This link joins the lower and upper halves of an artificial knee at the back and takes both of its end stops. From the lower pivot, y to the rear and z up, the upper pivot is at (1.95, 58.05); both have 10 mm axles, which must be fixed in the link, and the housings leave 23.6 mm of width including thrust washers. A connecting link 14 wide works through its middle. The upper half pulls at the upper pivot with 8.2 kN while pressing with 4.5 kN on a ledge at z 50.8, about 12 ahead of the lower pivot, and when fully bent it lands on the link's back at y 7, between z 35 and 47, under 150 N m; expect rain and sweat, and 800 pieces a year.

The 14 mm link through the middle leaves little for the walls: with a window of 14.8 in a width of 22.6 they are 3.9 thick. Bending under 150 N m rules out aluminium. Stainless 420, quenched and tempered, is estimated at up to 620 MPa against a yield of 780, still to be tested.

The shape, two walls joined by two hubs, a web and a bridge, is slow to mill in such steel, so it is investment cast. The window flares by 15 degrees to 18 mm at its front mouth. Above it the walls thicken to 4.8, where their backs take the bending stop.

The ledge is cast 0.4 high and then milled 7.2 below the upper bore's axis, so that the stop lands flat. Its root has a radius of 1.52, because the stress peaks there. An M4 set screw in each hub holds its axle.

CAD program (FreeCAD, mm):

```python
"""Rear link."""

import math
import FreeCAD as App
import Part
from FreeCAD import Vector

B = (-1, 174)  # the knee's upper front pivot, as (y, z) in the whole knee
D = (15, 105)  # lower rear pivot, likewise; the link itself is drawn from here
HEAD_LEAN = 3  # the top of the head, the knee's upper half, falls 3 degrees to the rear
HEAD_C = (18.5, -10)  # upper rear pivot, from B along and square to the head's top
HALF = 22.5  # half width of the housings
AXLE_D = 10
LEAD = 0.4
LEDGE_DROP = 7.2
REAR_HALF, WINDOW_HALF, FOOT_R, FOOT_HUB_R, TOP_R, TOP_HUB_R, CAST_R = 11.3, 9, 8, 6.8, 8.5, 6.5, 1
REAR_NOSE, NOSE_EDGE, REAR_EDGE, WINDOW_TOP, REAR_BACK = -15.2, 1.8, 0.5, (-12.8, 33.4), 7
LAND_HALF, LAND_END = 6.5, 11  # above the window the walls are thicker, and their backs are the flexion stop's lands
FORK_HALF, FORK_TOP = 7.4, 28  # the walls are as thick as the connecting link allows, and taper into the lands: 390 MPa at 150 N m, 530 in the window's corners
WINDOW_FLARE = 15  # the window opens to the front, where the walls run out thin
LEDGE_STOCK, LEDGE_ROOT = 0.4, 1.52  # the ledge is milled, from the upper bore
BRIDGE_T, BRIDGE_BACK, WEB_BACK, WEB_T, WEB_TOP, WEB_BLEND = 3, -8.8, 5.5, 2.5, 14, 0.8
SET_C_ANGLE = 180 - HEAD_LEAN
SET_D_ANGLE = 35
SET_FACE = 9
SET_PAD = 7
SET_REACH = 11


def turn(p, angle):
    c, s = math.cos(math.radians(angle)), math.sin(math.radians(angle))
    return p[0] * c - p[1] * s, p[0] * s + p[1] * c


def plus(p, q):
    return p[0] + q[0], p[1] + q[1]


def minus(p, q):
    return p[0] - q[0], p[1] - q[1]


def heading(p):
    return math.degrees(math.atan2(p[1], p[0]))


def on_head(p):
    return plus(B, turn(p, -HEAD_LEAN))


C = on_head(HEAD_C)
FLARE_DEEP = (WINDOW_HALF - LAND_HALF) / math.tan(math.radians(WINDOW_FLARE))
LEDGE, LEDGE_BACK = C[1] - D[1] - LEDGE_DROP, C[0] - D[0] - TOP_R


def about(centre, radius):
    """A place in an outline where it wraps round this centre; a negative radius is hollow."""
    return (*centre, 0, radius)


def tangent_arc(start, end, way):
    """The arc from start to end that sets off in the direction way, in degrees."""
    chord = minus(end, start)
    rise = math.hypot(*chord) / 2 * math.tan(math.radians(heading(chord) - way) / 2)
    middle = plus(plus(start, (chord[0] / 2, chord[1] / 2)), turn((0, -rise), heading(chord)))
    return Part.Arc(Vector(*start, 0), Vector(*middle, 0), Vector(*end, 0)).toShape()


def outline(*places):
    """A face through places listed anticlockwise: corners (u, v), rounded corners (u, v, radius) and about(...)."""
    places = [(*p, 0, 0)[:4] for p in places]
    runs = []
    for p, q in zip(places, places[1:] + places[:1]):
        way = heading(minus(q, p)) - math.degrees(math.asin((q[3] - p[3]) / math.dist(p[:2], q[:2])))
        runs.append([plus(p, turn((0, -p[3]), way)), plus(q, turn((0, -q[3]), way)), way])
    for p, before, after in zip(places, runs[-1:] + runs, runs):
        back = p[2] * abs(math.tan(math.radians(after[2] - before[2]) / 2))
        before[1], after[0] = minus(before[1], turn((back, 0), before[2])), plus(after[0], turn((back, 0), after[2]))
    edges = []
    for run, after in zip(runs, runs[1:] + runs):
        if math.dist(run[0], run[1]) > 1e-6:
            edges.append(Part.LineSegment(Vector(*run[0], 0), Vector(*run[1], 0)).toShape())
        if math.dist(run[1], after[0]) > 1e-6:
            edges.append(tangent_arc(run[1], after[0], run[2]))
    return Part.Face(Part.Wire(edges))


def side(x, face):
    """A (y, z) outline on the plane at x."""
    return face.rotated(Vector(0, 0, 0), Vector(1, 1, 1), 120).translated(Vector(x, 0, 0))


def slab(face, half):
    """A (y, z) outline made solid between the planes at x = +-half."""
    return side(-half, face).extrude(Vector(2 * half, 0, 0))


def spun(*places):
    """The solid that an (r, z) outline sweeps about z."""
    face = outline(*places).rotated(Vector(0, 0, 0), Vector(1, 0, 0), 90)
    return face.revolve(Vector(0, 0, 0), Vector(0, 0, 1), 360)


def through(d, half, lead=LEAD):
    """A bore along x between two faces at +-half, chamfered at both."""
    r = d / 2
    bore = spun((0, -half), (r + lead, -half), (r, lead - half), (r, half - lead), (r + lead, half), (0, half))
    return bore.rotated(Vector(0, 0, 0), Vector(0, 1, 0), 90)


def edges_on(part, test):
    """The edges all of whose points pass the test."""
    return [e for e in part.Edges if all(test(p) for p in e.discretize(4))]


def mirrored(right):
    """A symmetric outline from the places of its right half, listed upward."""
    return outline(*right, *[(-p[0], *p[1:]) for p in right[::-1]])


def window_flare():
    """The window's mouth, which follows the walls' leaning front edges."""
    front, top = WINDOW_TOP
    lean, slope = (-FOOT_R - front) / top, math.tan(math.radians(WINDOW_FLARE))
    plan = mirrored([(WINDOW_HALF, front - CAST_R), (WINDOW_HALF, front), (LAND_HALF - 2 * CAST_R * slope, front + FLARE_DEEP + 2 * CAST_R)])
    flare = plan.translated(Vector(0, 0, top)).extrude(Vector(0, lean, -1) * (top + FOOT_R))
    rims = [e for e in flare.Edges if abs(e.CenterOfMass.z - top) < 0.01 and abs(e.CenterOfMass.x) > LAND_HALF]
    return flare.makeFillet(CAST_R, rims)


def foot_outline():
    """The lower hub, with the pad of its set screw and the web above it."""
    pad = [turn((SET_FACE, k), SET_D_ANGLE) for k in (-3, 3)]
    return outline(about((0, 0), FOOT_HUB_R), (*pad[0], CAST_R), (*pad[1], CAST_R), (WEB_BACK, WEB_TOP, CAST_R), (WEB_BACK - WEB_T, WEB_TOP, CAST_R), (2, FOOT_HUB_R, 2 * CAST_R))


def rear_link_blank(half=REAR_HALF):
    """The casting: two walls, joined by two hubs and by the bridge that carries the stop's ledge."""
    top = minus(C, D)
    ledge, nose = (LEDGE_BACK, LEDGE + LEDGE_STOCK, LEDGE_ROOT), (REAR_NOSE, LEDGE + LEDGE_STOCK, NOSE_EDGE)
    wall = outline(about((0, 0), FOOT_R), (REAR_BACK, 2 * WEB_TOP, 60), (REAR_BACK, top[1] - LAND_END, TOP_R), about(top, TOP_R), ledge, nose, WINDOW_TOP)
    fork = mirrored([(FORK_HALF, -2 * FOOT_R), (FORK_HALF, FORK_TOP, 2 * FOOT_R), (LAND_HALF, WINDOW_TOP[1] - CAST_R), (LAND_HALF, top[1] + 2 * TOP_R)])
    fork = fork.rotated(Vector(0, 0, 0), Vector(1, 0, 0), 90).translated(Vector(0, -HALF, 0))
    link = slab(wall, half).cut(fork.extrude(Vector(0, 2 * HALF, 0)))
    bridge = outline(WINDOW_TOP, plus(WINDOW_TOP, (BRIDGE_T, 0)), (BRIDGE_BACK, ledge[1]), nose)
    hub = outline(about(top, TOP_HUB_R), (LEDGE_BACK, top[1] + SET_PAD / 2, 2 * CAST_R), (LEDGE_BACK, top[1] - SET_PAD / 2, 2 * CAST_R))
    link = link.fuse([slab(bridge, LAND_HALF), slab(hub, LAND_HALF)]).removeSplitter()
    link = link.cut(window_flare()).removeSplitter()
    link = link.fuse(slab(foot_outline(), WINDOW_HALF)).removeSplitter()
    link = link.makeFillet(WEB_BLEND, edges_on(link, lambda p: abs(abs(p.x) - FORK_HALF) < 0.01 and FOOT_R - 1 < p.z < WEB_TOP + 0.01))
    link = link.makeFillet(CAST_R, edges_on(link, lambda p: abs(abs(p.x) - LAND_HALF) < 0.01 and WINDOW_TOP[0] + BRIDGE_T - 0.01 < p.y < BRIDGE_BACK + 0.01))
    return link


def set_place(centre, angle):
    """On the axis of a rear axle's set screw, z outward."""
    return App.Placement(Vector(0, *centre), App.Rotation(Vector(1, 0, 0), angle - 90))


link = rear_link_blank()
link = link.makeChamfer(REAR_EDGE, edges_on(link, lambda p: abs(p.x) > REAR_HALF - 0.01))
milled = outline((2 * REAR_NOSE, LEDGE), (LEDGE_BACK, LEDGE, LEDGE_ROOT), (LEDGE_BACK, LEDGE + 2), (2 * REAR_NOSE, LEDGE + 2))
link = link.cut(slab(milled, HALF)).removeSplitter()
for centre, angle in (((0, 0), SET_D_ANGLE), (minus(C, D), SET_C_ANGLE)):
    link = link.cut(through(AXLE_D, REAR_HALF).translated(Vector(0, *centre)))
    link = link.cut(Part.makeCylinder(2, SET_REACH).transformed(set_place(centre, angle).toMatrix()))  # M4

result = link
Part.show(result)
```
